- Spacer between the two lip seals on a screw compressor's drive shaft. Oil that passes the inner lip must get through it to a drain.
- Measured from the inner seal's back: the outer seal starts at 6 mm. Both seals sit in a Ø72 bore.
- The drain is a single Ø3.5 hole in the wall of that bore, centred at 3 mm. Fitters cannot be expected to line anything up with it.
- A sleeve of Ø55 turns inside at 2,970 rpm.
- At a stop, up to 11 bar stands on the inner seal and pushes it outward: 1.1 × π/4 × (72² − 55²) = 1.9 kN. The outer seal can take this only on its rim, Ø69 to Ø72.
- Oil up to 110 °C.
- Yearly need: 600.

The ring has to hold the seals 6 mm apart, carry 1.9 kN and still let oil out in any position. A groove 3.2 wide runs round the outside, and four Ø2.5 holes lead into it from the bore. Oil reaches the drain hole along the groove wherever the ring has turned; with holes alone, one would have to face the drain.

It is turned from aluminium tube and parted off, so little is cut away, and the holes are drilled in a jig. The outside is Ø71.9, an easy slide into the Ø72 bore. The Ø62 bore clears the turning sleeve by 3.5 all round and still backs most of the inner seal.

The groove leaves a 1.4 mm land at each end. The outer seal's rim loads one of them 1.7 mm out from the groove's floor: 1,900 N / 210 mm × 1.7 / (1.4²/6) = 47 MPa, which 6061-T6 carries easily.

The part in OpenSCAD (millimetres):

```openscad
// Lantern ring. It backs the inner lip seal; its groove and holes lead the oil to the recovery drilling, however it is turned.

$fn = 192;
eps = 0.01;

LIP_SEAL = [55, 72, 8];
LIP_SEAL_X = [295, 309];

// the ring between the two seals; its groove is diameter and width
LANTERN_L = LIP_SEAL_X[1] - LIP_SEAL_X[0] - LIP_SEAL[2];
LANTERN_BORE = 62;
LANTERN_GROOVE = [67, 3.2];

LANTERN_HOLES = 4;
LANTERN_HOLE_D = 2.5;
LANTERN_HOLE_DEPTH = (LANTERN_GROOVE[0] - LANTERN_BORE) / 2 + 1;

r = (LIP_SEAL[1] - 0.1) / 2;
bore = LANTERN_BORE / 2;
floor_r = LANTERN_GROOVE[0] / 2;
land = (LANTERN_L - LANTERN_GROOVE[1]) / 2;

module ring() {
    rotate_extrude()
        polygon([
            [bore, 0], [r, 0], [r, land], [floor_r, land],
            [floor_r, LANTERN_L - land], [r, LANTERN_L - land],
            [r, LANTERN_L], [bore, LANTERN_L]
        ]);
}

module holes() {
    for (k = [0 : LANTERN_HOLES - 1])
        rotate([0, 0, 360 * k / LANTERN_HOLES])
            translate([floor_r - LANTERN_HOLE_DEPTH, 0, LANTERN_L / 2])
                rotate([0, 90, 0])
                    cylinder(d = LANTERN_HOLE_D, h = LANTERN_HOLE_DEPTH + eps);
}

difference() {
    ring();
    holes();
}
```
